Between two opposed air pistons sits a link that turns their common stroke into the swing of a gripper lever, with up to 251 N either way; 400 are needed a year. The pistons' inner faces stand 15.4 mm apart, and each has a central acetal peg of 5.05 mm diameter and 3 mm length. The lever reaches down from above with a hardened round head, 6 mm in diameter and 3 mm thick, whose centre moves from 2 mm above the pistons' axis to 0.7 mm below it, and the link slides through an upright passage 10.8 mm wide and 19.6 mm high with full-round ends, centred on that axis. The lever has no stop of its own where the gripper opens: there the idle piston runs onto its end cap, and the link passes the full force on to it.

A 6 mm head only 3 mm thick presses on a flat flank with about √(251 N × 115 GPa / (π × 3 mm × 3 mm)) = 1,000 MPa. That calls for 16MnCr5, case-hardened at the notch, with the two flanks ground to 0.06 mm of play.

The rest is 10 mm square bar, so little is milled. It sits with its top 4 mm above the axis and its bottom 6 mm below. The notch floor is at −4 mm, which clears the head at its lowest by 0.3 mm and leaves 2 mm of steel beneath. That thin floor is enough. While the lever resists, the driving piston pushes its own half straight against the head, and the floor only takes the idle piston along. The head sits up to 2 mm off the axis, and even if the floor took all of that 251 N × 2 mm = 0.5 N m, it would see about 75 MPa. It works hardest with the gripper open, when the idle piston stands on its cap and the whole 251 N passes through the floor, whose middle lies 5 mm below the axis: 251 N × 5 mm = 1.26 N m bends it with 188 MPa, and 251 N / 20 mm² adds 13 MPa. These 200 MPa are a third of the 600 MPa or so at which the steel's hardened core yields.

The bar's flat sides have 0.4 mm each in the passage, which keeps the notch upright. A 1.2 mm chamfer guides the head in. Each end has a 5 mm hole, 3.2 mm deep, so the peg presses home before it bottoms.

The model, in build123d:

```python
"""Yoke. A notch across it takes the lever's round head, and a hole in each end a piston's peg."""

from math import hypot
from build123d import *

BODY_L = 45
MOUTH = 0.3  # chamfer round both ends and the mouths of their holes
CAP_FLOOR = 4.7  # the piston's rim dips into the cap and stops on this floor
STROKE = 8.2  # from cap to cap; the gripper's jaws meet 0.8 before its end, of which play and bending take 0.3
PISTON_LAND = 2
PISTON_RIM_L = 1.5
SEAL_GROOVE_W = 2.5
PISTON_L = PISTON_LAND + SEAL_GROOVE_W + PISTON_RIM_L
PEG_D = 5
PEG_L = 3
YOKE_L = BODY_L - 2 * (CAP_FLOOR + PISTON_L) - STROKE
YOKE_W = 10  # square bar
YOKE_TOP = 4
YOKE_HOLE_L = PEG_L + 0.2
YOKE_HOLE_R = 0.5  # at its floor
CROWN_D = 6  # the lever's round head: about 1000 MPa at 8 bar, on cases that endure 1500
CROWN_PLAY = 0.06  # the notch is ground to suit the hardened head
NOTCH_W = CROWN_D + CROWN_PLAY
NOTCH_R = 2.5
NOTCH_Z = -4
NOTCH_LEAD = 1.2


def corners(sketch, *points):
    """The vertices of a sketch that lie nearest to the points."""
    return [min(sketch.vertices(), key=lambda v: hypot(v.X - x, v.Y - y)) for x, y in points]


with BuildPart() as yoke:
    with BuildSketch(Plane.XZ) as side:
        with Locations((0, YOKE_TOP)):
            Rectangle(YOKE_L, YOKE_W, align=(Align.CENTER, Align.MAX))
        with Locations((0, NOTCH_Z)):
            RectangleRounded(NOTCH_W, 2 * YOKE_W, NOTCH_R, align=(Align.CENTER, Align.MIN), mode=Mode.SUBTRACT)
        chamfer(corners(side, (-NOTCH_W / 2, YOKE_TOP), (NOTCH_W / 2, YOKE_TOP)), NOTCH_LEAD)
    extrude(amount=YOKE_W / 2, both=True)
    with BuildSketch() as holes:
        with Locations((YOKE_L / 2, 0)):
            Rectangle(YOKE_HOLE_L, PEG_D / 2, align=(Align.MAX, Align.MIN))
        fillet(corners(holes, (0, PEG_D / 2)), YOKE_HOLE_R)
        mirror(about=Plane.YZ)
    revolve(axis=Axis.X, mode=Mode.SUBTRACT)
    ends = yoke.faces().sort_by(Axis.X)
    chamfer(ends[0].edges() + ends[-1].edges(), MOUTH)

result = yoke.part
```
